On the right of a sweeping head, a side brush and its gear motor must be held out in front of a stainless housing. Measured from the brush's upright axis and the floor, the housing's flat front face is 53 mm behind, spans heights of 34 to 136 mm and ends 45 mm inboard; a 3 mm upright gusset on that face, 61 to 64 mm inboard, will stand on this piece. The motor's seat is 78 mm up, with an 8 mm shaft pointing down and M4 threads 24 mm inboard (7 mm either side) and 44 mm inboard, and a rubber deflector needs M5 threads 59 mm up, 86 and 132 mm inboard, on a face 40 mm behind the axis. The motor peaks at 1.7 N·m, brush and motor weigh 0.55 kg, the brush's collar is 28 mm across, a bumper plate may come back to 26 mm ahead of the axis, everything gets wet, and we build 2,000 a year.

One bent sheet can hold both motor and deflector: 3 mm 304 stainless, laser-cut, welded to the housing and the gusset.

The level plate is the motor's seat. It has a 12 mm hole round the shaft and three 4.5 mm screw holes. Its front edge is far from the weld, so I turn it down into a flange that stiffens it. That flange stands 21 mm ahead of the axis: 5 mm short of the bumper plate, and 4 mm clear of the brush's collar on its inner side.

At the rear a second flange hangs down to 47 mm above the floor and carries the deflector on two M5 clinch nuts, since 3 mm of sheet is thin for an M5 thread. They must be the hardened stainless nuts sold for stainless sheet: ordinary ones are too soft to bite into 304. The load is small: 1.7 N·m and 0.55 kg. Cut edges are tumbled, because hands reach here to change brushes.

The model, in CadQuery:

```python
"""Right brush arm. The floor is z = 0, the front is -y, and the brush's axis stands at x = -290, y = -315, with inboard towards +x."""

import cadquery as cq

WALL_PLATE = 3
CLINCH = {4: 5.4, 5: 6.4, 6: 8.7}  # holes for self-clinching nuts, where a sheet is thinner than its screw
DRY_HALF = 240
ROLLER_GAP = 5
SWEEP_X = DRY_HALF + ROLLER_GAP
SWEEP_FRONT = -262
BRUSH_X = 290
BRUSH_Y = -315
BRUSH_ARM_Z = 75
BRUSH_SCREWS = [(-24, -7), (-24, 7), (-44, 0)]
FLAP_Y, FLAP_SCREWS = -275, [(158, 59), (204, 59)]


def make_left_brush_arm():
    t, front = WALL_PLATE, BRUSH_Y - 21
    low, top = BRUSH_ARM_Z, BRUSH_ARM_Z + t

    plate = (
        cq.Workplane("XY", origin=(0, 0, low))
        .polyline([
            (143, FLAP_Y - t),
            (143, -300),
            (200, front + 2 * t),
            (BRUSH_X + 16, front + 2 * t),
            (BRUSH_X + 16, -290),
            (SWEEP_X, SWEEP_FRONT),
            (224, SWEEP_FRONT),
            (224, FLAP_Y - t),
        ])
        .close()
        .extrude(t)
        .edges("|Z").edges(">X").fillet(12)
        .edges(cq.selectors.NearestToPointSelector((143, -300, low + t / 2))).fillet(10)
        .edges(cq.selectors.NearestToPointSelector((224, FLAP_Y - t, low + t / 2))).fillet(2)
    )

    # front lip, bent down
    lip = (
        cq.Workplane("YZ", origin=(200, 0, 0))
        .moveTo(front + 15, top)
        .lineTo(front + 2 * t, top)
        .tangentArcPoint((front, top - 2 * t), relative=False)
        .lineTo(front, low - 14)
        .lineTo(front + t, low - 14)
        .lineTo(front + t, low - t)
        .tangentArcPoint((front + 2 * t, low), relative=False)
        .lineTo(front + 15, low)
        .close()
        .extrude(BRUSH_X + 2 - 200)
    )

    # rear flap, bent down
    flap = (
        cq.Workplane("YZ", origin=(143, 0, 0))
        .moveTo(FLAP_Y + t, 47)
        .lineTo(FLAP_Y + t, top - 2 * t)
        .tangentArcPoint((FLAP_Y - t, top), relative=False)
        .lineTo(FLAP_Y - 12, top)
        .lineTo(FLAP_Y - 12, low)
        .lineTo(FLAP_Y - t, low)
        .tangentArcPoint((FLAP_Y, low - t), relative=False)
        .lineTo(FLAP_Y, 47)
        .close()
        .extrude(220 - 143)
    )

    # the lip's lower edge slopes
    slope = (
        cq.Workplane("XZ", origin=(0, front, 0))
        .polyline([(200, low - 14), (200, low - 9), (BRUSH_X + 2, low - 14)])
        .close()
        .extrude(-t)
    )

    brush_holes = (
        cq.Workplane("XY", origin=(BRUSH_X, BRUSH_Y, low))
        .circle(12 / 2)
        .extrude(t)
        .pushPoints(BRUSH_SCREWS)
        .circle(4.5 / 2)
        .extrude(t)
    )
    flap_holes = (
        cq.Workplane("XZ", origin=(0, FLAP_Y, 0))
        .pushPoints(FLAP_SCREWS)
        .circle(CLINCH[5] / 2)
        .extrude(-t)
    )

    return plate.union(lip).union(flap).cut(slope).cut(brush_holes).cut(flap_holes)


result = make_left_brush_arm().mirror("YZ")
```
